In a transformer's tap changer, a glass-fibre rod takes the drive from a gearbox on the head down to the switchgear. We need the coupling between the gearbox's output shaft and the rod. Heights count from the rod's upper shoulder.

- Rod: 48 mm, with an end of 37.94 mm that rises to 35 mm. Two parallel 8 mm cross holes lie at 10 and 26 mm, 10° clockwise from the key, seen from above.
- Output shaft: 24.94 mm, with its end at 39 mm and a 35 mm collar from 74 mm up. Its square-ended key, 8 x 7 x 20 mm, is centred at 56 mm and stands 3 mm out of the shaft.
- The gearbox is lowered into place last, so its shaft must slide in from above.
- Torque is 60 N m, reversing.
- The coupling turns inside 56 mm holes, in oil of up to 105 °C.
- 300 are needed a year.

Two shafts of different size meet end to end, so the part is a plain sleeve of C45, 50 mm outside and 72 mm long. That leaves 3 mm all round in the 56 mm holes, and 2 mm under the collar.

Both bores are turned in one chucking, which keeps rod and shaft in line: 38 mm for the lower 36 mm, and 25 mm above. The keyway reaches 15.8 mm from the axis and the rod's socket 19 mm, so the broach runs out into the socket.

At 60 N m the key carries 60,000 / 12.5 = 4,800 N, on 3 x 20 mm: 80 MPa. The shaft has only 0.06 mm of play in its bore and slides in with the key.

The rod is held by two 8 mm pins through 6 mm walls. Each wall takes 60,000 / (2 x 44) = 680 N at a pin, or 14 MPa on 8 x 6 mm. The sleeve is chromed, except on its fits.

The model, in CadQuery:

```python
"""Upper ferrule."""

import cadquery as cq

CROSS_PIN_D = 8
STUB_D = 25
KEY_W = 8
KEYWAY_DEPTH = 3.3
SHAFT_END_D = 38
FERRULE_D = 50
FERRULE_SOCKET = 36
FERRULE_PINS = [(0, 10), (0, 26)]


def make_upper_ferrule():
    ferrule = (
        cq.Workplane("XY")
        .circle(FERRULE_D / 2)
        .extrude(2 * FERRULE_SOCKET)
        .faces("<Z or >Z")
        .edges()
        .chamfer(1)
    )
    shaft_socket = cq.Workplane("XY").circle(SHAFT_END_D / 2).extrude(FERRULE_SOCKET)
    stub_socket = (
        cq.Workplane("XY", origin=(0, 0, FERRULE_SOCKET))
        .circle(STUB_D / 2)
        .extrude(FERRULE_SOCKET)
    )
    keyway = (
        cq.Workplane("XY", origin=(0, 0, FERRULE_SOCKET))
        .box(STUB_D / 2 + KEYWAY_DEPTH, KEY_W, FERRULE_SOCKET, centered=(False, True, False))
    )
    cross_pins = (
        cq.Workplane("YZ")
        .pushPoints(FERRULE_PINS)
        .circle(CROSS_PIN_D / 2)
        .extrude(FERRULE_D, both=True)
        .rotate((0, 0, 0), (0, 0, 1), -10)
    )
    return ferrule.cut(shaft_socket).cut(stub_socket).cut(keyway).cut(cross_pins)


result = make_upper_ferrule()
```
